The shaft of a 48 V servo motor that drives a reducer at one end and carries a brake and an encoder at the other. The motor gives 2.4 N m, 6 N m at peak, at 3,330 rpm. Yearly need: 200,000.

Positions are along the axis from the motor's front face, forward positive, in mm:

- Reducer input: bore 14.02 with a flat 6 from the axis, from +3 to +19; an M5 set screw presses on the flat at +14.
- Two 6002 bearings, bore 15: −10.5 to −1.5 and −59 to −50. A spring washer pushes the rear one forward.
- Rotor: bore 19.95, length 26, centred at −28. It is pressed on from the rear and must stop in the right place.
- Brake hub: bore 12.04 with a flat 5 from the axis, −78 to −64; 2.5 N m.
- Encoder magnet: bore 8.04, −87 to −81.

The motor is closed, and its magnets must run true to the bearings.

Every part slides on from an end, so the diameters step down both ways from the middle: 20 mm under the rotor, 15 mm in the bearings, then 14 mm at the reducer, and 12 and 8 mm for brake and magnet.

A 24 mm collar at −15 stops the rotor, which puts its middle at −28. The 20 mm section ends in shoulders at −10.5 and −50, against which the bearings sit. Their seats are 15.006 mm for a light press.

Flats carry the torque at both ends. One is 6 mm from the axis for the reducer's set screw, the other 5 mm for the brake hub. They need one milling cut each, and no keys. At 6 N m the 14 mm end, which is 13 mm across at its flat, sees about 14 MPa in shear, so plain C45 is enough.

The shaft is 106 mm long and turned from bar. Grinding follows for the seats that must run true.

The model, in CadQuery:

```python
"""Rotor shaft."""

import cadquery as cq

SHIELD_T = 5
HOUSING_L = 52
STACK_L = 26
STACK_Z = -28
BEARING_BORE = 15
BEARING_W = 9
BEARING_LIP = 1.5
WAVE_T = 1.5
BRAKE_L = 18
MOTOR_BACK = -2 * SHIELD_T - HOUSING_L
BRAKE_END = MOTOR_BACK - BRAKE_L
INPUT_D = 14
INPUT_FLAT = 6
BRAKE_SEAT_D = 12
BRAKE_FLAT = 5
SHAFT_FLATS = [(INPUT_FLAT, 3, 19), (BRAKE_FLAT, BRAKE_END, MOTOR_BACK - 2)]


def rotor_shaft_profile():
    front, back = -BEARING_LIP - BEARING_W, MOTOR_BACK + BEARING_LIP + WAVE_T + BEARING_W
    journal, stack, nose, hub = BEARING_BORE / 2 + 0.003, STACK_Z + STACK_L / 2, INPUT_D / 2, BRAKE_SEAT_D / 2  # k5 seats
    end, brake, neck = BRAKE_END - 8, BRAKE_END + 1, MOTOR_BACK - 1
    return [(0, end), (3.5, end), (4, end + 0.5), (4, brake), (hub - 0.5, brake), (hub, brake + 0.5), (hub, neck), (journal - 0.5, neck), (journal, neck + 0.5), (journal, back), (9.5, back), (10, back + 0.5),
            (10, stack), (12, stack), (12, stack + 3), (10, stack + 3), (10, front), (journal, front), (journal, 0.5), (nose, 1), (nose, 17.5), (nose - 0.5, 18), (0, 18)]


shaft = cq.Workplane("XZ").polyline(rotor_shaft_profile()).close().revolve(360, (0, 0), (0, 1))

for height, z0, z1 in SHAFT_FLATS:
    shaft = shaft.cut(
        cq.Workplane("XY")
        .box(10 - height, 16, z1 - z0, centered=(False, True, False))
        .translate((height, 0, z0))
    )

result = shaft
```
